The lid closes a mobile robot's base and carries two flat lidars of 150 g. Datum: the base's middle; sizes in mm.

- Skirts below: 696 x 488 outside, corners cut by 42. Their flanges have M4 nuts at 200 ahead, 0 and 200 behind, 230 to each side; and at 334 ahead and behind, 70 to each side.
- Six 30 mm posts pass through: 125 ahead, 40 and 190 behind, 100 to each side. They carry a deck of 696 x 492, 46 above the flanges, with the lift tower and its motor on it.
- A lift motor with an 82 mm flange is lowered through, 78 ahead.
- A cable loom rises 50 behind, in a grommet for a 37 mm hole.
- Lidars: 292 ahead and 190 left, 292 behind and 190 right. Each has two M3 threads, 40 apart lengthwise, and a lead from its middle.
- Two M3 button heads stand 1.7 proud of the front flange, 333 ahead, 22.5 to each side.
- Must come off for service. 50 a year.

A flat plate does all of this, so the lid is laser-cut from 3 mm 6061-T6 and powder-coated; every opening comes from the same cut. It measures 692 x 484 mm, which keeps its edge 2 mm inside the skirts.

Ten 4.5 mm holes match the flange nuts. The posts get 32 mm holes, 1 mm clear all round, since the lid goes down over all six at once. The motor's opening is 92 mm: 5 mm round the flange, as room to lower it through.

The two button heads on the front flange would hold the lid up. They sit in 7 mm holes instead, and at 1.7 mm high they stay below its 3 mm top.

Each lidar stands on two screws from below, with a 12 mm hole between them for its lead.

Service has a price: the deck covers the lid, 43 mm above it, and the posts stand in closed holes. So the lid comes off only after a hoist has lifted the deck away, with tower and motor; undoing its ten screws isn't enough.

CAD program (build123d, mm):

```python
"""Skirt lid."""

from build123d import *

CAMERA_HOLES = 45
BASE_L, BASE_W, CORNER = 696, 488, 42
SHEET = 2
LID_T = 3
POST_D, POSTS = 30, [(x, y) for x in (-125, 40, 190) for y in (-100, 100)]
SIDE_SKIRT_SCREWS, END_SKIRT_SCREWS, SKIRT_INSET = (-200, 0, 200), (-70, 70), 14
BASE_CAMERA = (90, 25, 26)
CAMERA_INSET = SHEET + 0.5 + BASE_CAMERA[1] / 2
SCANNERS, SCANNER_HOLES = [(-292, -190), (292, 190)], 40
LOOM, LOOM_HOLE = (50, 0), 37  # where the cables rise from the base into the tower
SIDE_SLOT = (-150, -80)
RAIL_X = SIDE_SLOT[1] + SHEET
SCREW_X = RAIL_X
Z = Vector(0, 0, 1)
CLEAR = {2.5: 2.9, 3: 3.4, 4: 4.5, 5: 5.5, 6: 6.6, 8: 9}
HOLES = []


def outline(points, plane=Plane.XZ):
    """A sketch through corners (u, v), or (u, v, radius) where they are round."""
    with BuildSketch(plane) as sketch:
        with BuildLine():
            Polyline(*[p[:2] for p in points], close=True)
        make_face()
        for u, v, *radius in points:
            if radius and radius[0]:
                fillet(sketch.vertices().sort_by_distance((u, v, 0))[0], radius[0])
    return sketch.sketch


def both(half):
    return (-half, half)


def on(way, level, points):
    """Places on a face that looks along way, at that level; points give the two other coordinates, in the order x, y, z."""
    k = [abs(v) for v in way].index(1)
    return [Location(Plane((*p[:k], level, *p[k:]), z_dir=way)) for p in points]


def bore(places, profile):
    """Takes out a round hole of that (diameter, depth) profile under each place."""
    points = [(0, 0, -profile[0][1]), *[(d / 2, 0, -z) for d, z in profile if d], (0, 0, -profile[-1][1])]
    cutter = Solid.revolve(Face(Wire.make_polygon(points)), 360, Axis.Z)
    add([place * cutter for place in places], mode=Mode.SUBTRACT)
    HOLES.extend((place, profile) for place in places)


def drill(places, d, depth):
    bore(places, [(d, 0), (d, depth)])


def octagon(inset, corner):
    x, y = BASE_L / 2 - inset, BASE_W / 2 - inset
    half = [(x, corner - y, 3), (x, y - corner, 3), (x - corner, y, 3), (corner - x, y, 3)]
    return outline(half + [(-u, -v, r) for u, v, r in half], Plane.XY)


SIDE_SKIRT_HOLES = [(x, y) for x in SIDE_SKIRT_SCREWS for y in both(BASE_W / 2 - SKIRT_INSET)]
LID_SCREWS = SIDE_SKIRT_HOLES + [(x, y) for x in both(BASE_L / 2 - SKIRT_INSET) for y in END_SKIRT_SCREWS]


def scanner_holes(at=(0, 0)):
    return [(at[0] + x, at[1]) for x in both(SCANNER_HOLES / 2)]


with BuildPart() as lid:
    extrude(octagon(2, CORNER - 1), LID_T)
    top = lambda points: on(Z, LID_T, points)
    drill(top(POSTS), POST_D + 2, LID_T)
    drill(top([(SCREW_X, 0)]), 92, LID_T)
    drill(top([LOOM]), LOOM_HOLE, LID_T)
    drill(top(SCANNERS), 12, LID_T)
    drill(top(LID_SCREWS), CLEAR[4], LID_T)
    drill(top([p for at in SCANNERS for p in scanner_holes(at)]), CLEAR[3], LID_T)
    drill(top([(CAMERA_INSET - BASE_L / 2, y) for y in both(CAMERA_HOLES / 2)]), 7, LID_T)  # for the heads of the camera's screws

result = lid.part
```
